- Two of these run across a drone's tilting camera platform, and hang it between two side plates.
- Datum: the rod's middle.
- Side plates: 3 mm thick, with inner faces at ±48.6 mm.
- An M3 screw enters each end through a side plate, by 7 mm. At one rod the plate has a slot 3.2 mm wide instead of a hole, and a hand knob squeezes the plate against the rod's end with about 350 N.
- Four clamps, 9 mm wide, sit at ±28 and ±44 mm. Their bores are reamed to 5.00 mm. The rod slides through all four before they are tightened, and must not rattle or bend them much when they close.
- Load at 3 g: 30 N on the front rod, shared by the clamps.
- Outdoors; low mass. 800 a year.

The rod must slide through four bores in line and then be gripped by a very small movement. Its diameter matters more than its strength.

- **Diameter:** ground to 4.97 mm. The 0.03 mm of play lets it pass, and a clamp closes that without much bending.
- **Stress:** if each side's 15 N came through the inner clamp alone, 15 x 20.6 = 309 N mm on 12 mm³ gives 26 MPa. Aluminium 6061-T6 yields at about 275, so steel would only add mass.
- **Length:** 97.2 mm, the distance between the side plates.
- **Threads:** M3, 9 mm deep at each end, for screws that enter by 7. Nearly 1 mm of wall remains round them.
- **Ends:** faced square, with the edge broken by only 0.1 mm. Beside a 3.2 mm slot a 5 mm rod has just 0.9 mm a side to bear on, and a normal chamfer would take much of it.
- **Process:** sawn from bar, faced and tapped, then ground.

CAD program (build123d, mm):

```python
"""Cross rod. Tapped M3 in both ends; it slides into the clamps' 5 mm bores, which then pinch it. z runs along the rod from one end; its middle is at z = 48.6."""

from math import acos, sin, tan
from build123d import *

M3 = 3
POST_BORE = 2.5
ROD_D, ROD_L, ROD_PLAY, ROD_THREAD = 5, 97.2, 0.03, 9
ROD_DRILLED, ROD_EDGE = ROD_THREAD + 2.5, 0.1  # the edge is barely broken: the end face bears on both sides of the side plate's slot


def outline(corners, radius=0):
    """A face through corners (x, y) or (x, y, own radius)."""
    stops = []
    for a, b, c in zip(corners[-1:] + corners[:-1], corners, corners[1:] + corners[:1]):
        at, r = Vector(b[:2]), b[2] if len(b) > 2 else radius
        back, on = (Vector(a[:2]) - at).normalized(), (Vector(c[:2]) - at).normalized()
        half = acos(back.dot(on)) / 2
        stops.append((at + back * r / tan(half), at + (back + on).normalized() * (r / sin(half) - r), at + on * r / tan(half)) if r else (at,))
    edges = []
    for here, there in zip(stops, stops[1:] + stops[:1]):
        if len(here) == 3:
            edges.append(Edge.make_three_point_arc(*here))
        edges.append(Edge.make_line(here[-1], there[0]))
    face = Face(Wire(edges))
    return face if face.normal_at().Z > 0 else -face


def turned(profile):
    """A solid of revolution about z from (r, z) or (r, z, radius) corners."""
    with BuildPart() as solid:
        revolve(Plane.XZ * outline(profile), Axis.Z)
    return solid.part


r = (ROD_D - ROD_PLAY) / 2
lower = [(0, ROD_DRILLED + 0.75), (POST_BORE / 2, ROD_DRILLED), (POST_BORE / 2, ROD_THREAD), (M3 / 2, ROD_THREAD), (M3 / 2, 0), (r - ROD_EDGE, 0), (r, ROD_EDGE)]

result = turned(lower + [(x, ROD_L - z) for x, z in lower[::-1]])
```
